- Joins a scanner housing to the pedestal below it, on a robot that is thrown.
- Datum: the pedestal's top, at its front screw.
- Pedestal: a lengthwise groove 8.1 mm wide and 6 mm deep. M4 screws come up through its floor at 0, 31, 52 and 72 mm, and stand 7 mm out of it.
- Housing: flat underside 13 mm above the datum, 76 mm wide, from 6 mm ahead of the datum to 97 mm behind. Fifteen lengthwise channels, 2.5 mm wide and 4 mm deep, cut into it every 5 mm, the middle one on the centre line. Two M4 screws come down at 21 and 41 mm and stand 5.5 mm out.
- Load: up to 1 kg above, at about 190 g in a landing on two wheels, so 1.9 kN. It may act sideways, some 60 mm above the datum.
- Outdoors, wet.
- One per robot, 300 a year.

Sideways load decides this part: 1.9 kN × 60 mm = 114 N m, which must pass through whatever fits an 8.1 mm groove. A keel 8 mm thick and 83 mm long has a section modulus of 885 mm³, so it sees about 130 MPa. 6061-T6 carries that with a factor of two.

The section is a T, milled from one bar. The keel fills the groove to its floor, so the groove's walls hold it upright and the screws only pull. On top, a plate 32 mm wide and 6 mm thick gives the housing a broad seat. Sideways load sets its thickness too: the 1.9 kN × 47 mm = 89 N m at the housing's underside press the outermost rib between the channels down with 6.5 kN, up to 9.75 mm outside the keel, which bends the plate at about 130 MPa. A plate of 3.5 mm would see about 370 MPa, and 6061-T6 yields at 276 MPa.

All six threads lie on the centre line, where the keel leaves 2 mm of metal beside each. The four from below are 8.2 mm deep and the two from above 7 mm, so no screw bottoms. They are staggered along the length, so the holes do not meet. A 4 mm hole crosses the keel near the front.

The model, in build123d:

```python
"""Shoe, in the robot's coordinates: the front is toward -y, and the brief's datum lies at x = 0, y = 3, z = 140.5.

pedestal_top is the pedestal's shoulder, 2.5 mm below that datum.
"""

from build123d import *

pedestal_top = 138
keel_w, keel_y, keel_sink, shoe_w, shoe_t, keel_hole = 8, (-3, 80), 3.5, 32, 6, (13, 144, 4)
keel_screws, shoe_screws = (3, 34, 55, 75), (24, 44)
housing_z = 153.5
pitches = {2: 0.4, 2.5: 0.45, 3: 0.5, 4: 0.7, 6: 1}
DOWN = (Align.CENTER, Align.CENTER, Align.MAX)


def facing(origin, normal, x_dir=None):
    return Plane(origin=origin, x_dir=x_dir, z_dir=normal).location


flip = Rot(180, 0, 0)


def hole(d, depth):
    Cylinder(d / 2, depth, align=DOWN, mode=Mode.SUBTRACT)


def core_hole(size, depth):
    """Diameter and depth of the drill for a blind thread."""
    return size - pitches[size], depth + 3 * pitches[size]


def tapped(size, depth):
    hole(size, depth)
    hole(*core_hole(size, depth))


def block(x, y, z, mode=Mode.ADD):
    with Locations((sum(x) / 2, sum(y) / 2, sum(z) / 2)):
        Box(abs(x[1] - x[0]), abs(y[1] - y[0]), abs(z[1] - z[0]), mode=mode)


keel_thread, shoe_thread = 8.2, 7

with BuildPart() as shoe:
    block((-keel_w / 2, keel_w / 2), keel_y, (pedestal_top - keel_sink, housing_z))
    block((-shoe_w / 2, shoe_w / 2), keel_y, (housing_z - shoe_t, housing_z))
    with Locations(facing((keel_w / 2, *keel_hole[:2]), (1, 0, 0))):
        hole(keel_hole[2], keel_w)
    with Locations([Pos(0, y, pedestal_top - keel_sink) * flip for y in keel_screws]):
        tapped(4, keel_thread)
    with Locations([(0, y, housing_z) for y in shoe_screws]):
        tapped(4, shoe_thread)

result = shoe.part
```
